Under the rear edge of a furnace's worktop a rail carries the equipment's bearers across to two posts. Positions in mm, seen from the front, are from the cabinet's middle, its rear plane and the worktop's underside.
- Posts 40 square end 32 below the worktop, centred 450 left and right and 20 in. There is no post between them.
- Side rails 32 square meet it at both corners, centred over the same posts.
- Bearers 32 square butt against its front at 408 and 138 left, and at 240 and 372 right.
- The worktop is lowered over it. Its folded aprons have their inner faces 3 in from the rear plane and 467 to each side.
- Estimated loads: 350 N from each left bearer, 100 N from each right one.
- Indoors. One per furnace, 40 a year.

With no middle post, this rail spans 900 mm between post centres, and bending is what to check. The left post takes 594 N, so at the bearer 138 mm left of the middle the moment is 594 × 0.312 − 350 × 0.270 = 91 N·m. Box tube of 32 x 32 x 2 mm has a section modulus of 2.16 cm³, so it sees 42 MPa, against a yield of 235 for S235.

The 32 mm height fills the space between post and worktop, and matches the bearers and side rails that are welded to it.

The tube is sawn with 45 degree mitres, 932 mm long at the rear and 868 at the front, and the side rails close its ends. Its rear face and its two tips stay 1 mm inside the worktop's aprons, so the folded sheet drops over the welded frame. It lies on the rail's top with no gap, so the seams there are ground flush first, as is any bead at the outer corners that stands 1 mm proud.

It has no holes, since everything that meets it is welded.

CAD program (CadQuery, mm):

```python
"""Rear rail.

The origin is the tube's middle, 20 in from the cabinet's rear plane and 16 below the worktop's underside; +y points to the front.
"""

import cadquery as cq

SIDES = (-1, 1)
WIDTH = 940
TUBE_WALL = 2
TUBE_R = 3
RAIL, RAIL_INSET = 32, 4


def box_tube(w, h, length, mitred=False):
    """Box tube along x, w across and h high; mitres shorten the +y side."""
    bore = (
        cq.Workplane("XY")
        .box(length, w - 2 * TUBE_WALL, h - 2 * TUBE_WALL)
        .edges("|X")
        .fillet(TUBE_R - TUBE_WALL)
    )
    tube = cq.Workplane("XY").box(length, w, h).edges("|X").fillet(TUBE_R).cut(bore)
    for k in SIDES if mitred else ():
        mitre = (
            cq.Workplane("XY")
            .polyline([
                (k * (length / 2 + 1), -w / 2 - 1),
                (k * (length / 2 + 1), w / 2 + 1),
                (k * (length / 2 - w - 1), w / 2 + 1),
            ])
            .close()
            .extrude(h, both=True)
        )
        tube = tube.cut(mitre)
    return tube


result = box_tube(RAIL, RAIL, WIDTH - 2 * RAIL_INSET, mitred=True)
```
